Design the screw that holds an end block on a linear axis's barrel and also gives the customer an M6 thread to bolt a motor housing or foot to. Eight go into each axis, 4,800 a year.

Measured from the block's outer face:
- The counterbore is 12 mm across and 21.3 mm deep, then a 7 mm hole runs through the last 4.2 mm of the block.
- Behind it, the aluminium barrel has an M6 thread 18 mm deep.
- The screw must end just below the outer face, so that the customer's part clamps on the block.
- The customer's M6 bolt needs at least 10 mm of thread, on the same centre.

It is tightened to 8 N m from the outer face, before the customer's part is fitted. Threadlocker in the barrel's thread keeps it from turning out when the customer's bolt is undone. An overrun pulls on four screws together with 1.7 kN. The surroundings are indoors and dusty.

The screw needs a thread at both ends and a drive that leaves the outer thread usable. No standard screw does this, so it is turned from quenched and tempered 42CrMo4, tapped, broached and zinc plated.

The head is 11 mm across and 21 mm long, which leaves it 0.3 mm under the face. A hexagon socket 6.1 mm across flats and 3.5 mm deep takes a 6 mm key. An M6 bolt passes through it into the thread below, which runs from 3.5 to 15.5 mm: 12 mm of grip. The drill's full width stops at 17.2 mm, 3.8 mm above the shank; its point, which is not drawn, goes 1.5 mm deeper, so 2.3 mm of solid head remains at the centre.

The shank is 20 mm long and reaches 15.8 mm into the aluminium. At 8 N m it clamps with about 8 / (0.2 × 0.006) = 6.7 kN, or 330 MPa in the thread. The overrun's 425 N a screw is small beside that. A 0.4 mm radius eases the corner under the head.

The part in build123d (millimetres):

```python
"""End screw. M6 screw whose head has a 6 mm hexagon socket and, below it, the M6 mounting thread.

z = 0 is the seat under the head, 21.3 mm below the block's outer face; +Z points out of the block.
"""

from build123d import *

BREAK = 0.3  # chamfer on small edges
PITCH = {2: 0.4, 3: 0.5, 4: 0.7, 5: 0.8, 6: 1}
HEAD_D = 11
HEAD_L = 21
END_SHANK_L = 20
END_POINT = 0.7
END_ROOT_R = 0.4
SOCKET_AF, SOCKET_DEPTH = 6.1, 3.5  # for a 6 mm key
MOUNT_THREAD, MOUNT_DRILL = 15.5, 17.2  # depths from the head's face


def turned(*profile):
    """A piece revolved about Z from (diameter, z) points."""
    with BuildPart() as piece:
        with BuildSketch(Plane.XZ):
            Polygon(*[(d / 2, z) for d, z in profile], align=None)
        revolve(axis=Axis.Z)
    return piece.part


def drill_depth(size, thread):
    return thread + 2 * PITCH[size]


def tapped(size, thread, drill=None):
    """The room of a blind tapped hole, down from z = 0."""
    core, drill = size - PITCH[size], drill or drill_depth(size, thread)
    return turned((0, 0), (0, -drill), (core, -drill), (core, -thread), (size, -thread), (size, 0))


with BuildPart() as screw:
    add(turned((0, -END_SHANK_L), (6 - 2 * END_POINT, -END_SHANK_L), (6, END_POINT - END_SHANK_L), (6, 0), (HEAD_D, 0), (HEAD_D, HEAD_L), (0, HEAD_L)))
    fillet(screw.edges().filter_by(GeomType.CIRCLE).group_by(Axis.Z)[2].sort_by(SortBy.RADIUS)[0], END_ROOT_R)
    chamfer(screw.edges().group_by(Axis.Z)[-1], BREAK)
    with Locations((0, 0, HEAD_L)):
        add(tapped(6, MOUNT_THREAD, MOUNT_DRILL), mode=Mode.SUBTRACT)
    with BuildSketch(Plane.XY.offset(HEAD_L)):
        RegularPolygon(SOCKET_AF / 2, 6, major_radius=False)
    extrude(amount=-SOCKET_DEPTH, mode=Mode.SUBTRACT)

result = screw.part
```
